An outdoor sensor box is closed by a hood that comes down from above. This part forms the box's upper edge, on which the hood is sealed. Positions are from the middle of the box, lengthwise and across.

- The box below is of 1.2 mm aluminium sheet and measures 160 × 125.2 mm outside, and the part is joined to it all round.
- A flat rubber gasket, squeezed from 1 to 0.8 mm, lies on top. The hood's side walls hang 1.2 mm outside the box, so nothing may stick out there.
- Four M4 screws come down through the hood at (±71, ±45). Nobody can reach underneath to hold a nut.
- A radar sensor, 100 mm wide across the box and 38 mm deep with its plug, goes in from above. It is then pushed forward under the edge.
- The hood comes off for service.
- Rain and wind. 60 a year.

The edge must be wide enough to seal on and to hold screws, yet leave a way in for the sensor. I cut a flat frame from 2 mm aluminium sheet by laser and weld it on the box. Its outside matches the box, 160 × 125.2 mm.

The opening is 124 × 106 mm with 4 mm corners. Across the box that leaves 3 mm on each side of the 100 mm sensor. Lengthwise there is ample room to lower the sensor with its plug and then slide it forward.

What remains is a land 18 mm wide at the ends and 9.6 mm along the sides. The screws stand in the middle of the wide ends.

Two millimetres would give an M4 screw fewer than three turns of thread. Four 5.4 mm holes therefore take pressed-in nuts from below, which stay put when the hood comes off.

The part in CadQuery (millimetres):

```python
"""Radar rim."""

import cadquery as cq

SIDES = (-1, 1)  # right, left; +x is ahead
CLINCH = {4: (5.4, 7.9, 2), 5: (6.4, 8.7, 2), 6: (8.7, 11, 4)}  # self-clinching nuts: hole, body, height
SKIN = 1.2  # body sheet, and its bend radius
RUBBER_GAP = 0.8
RADAR = (160, 130, 100)
TRAY, TRAY_RIM, TRAY_OPENING = (RADAR[1] - 4 * SKIN, RADAR[2] - SKIN - RUBBER_GAP), 2, (124, 106)  # width and height under the hood
LID_SCREWS = [(a * (RADAR[0] / 2 - 9), b * 45) for a in SIDES for b in SIDES]

hole = CLINCH[4][0]
t = TRAY_RIM

opening = (
    cq.Workplane("XY")
    .rect(*TRAY_OPENING)
    .extrude(t)
    .edges("|Z")
    .fillet(4)
)

rim = (
    cq.Workplane("XY")
    .rect(RADAR[0], TRAY[0])
    .extrude(t)
    .cut(opening)
    .faces(">Z")
    .workplane(origin=(0, 0, 0))
    .pushPoints(LID_SCREWS)
    .hole(hole)
)

result = rim
```
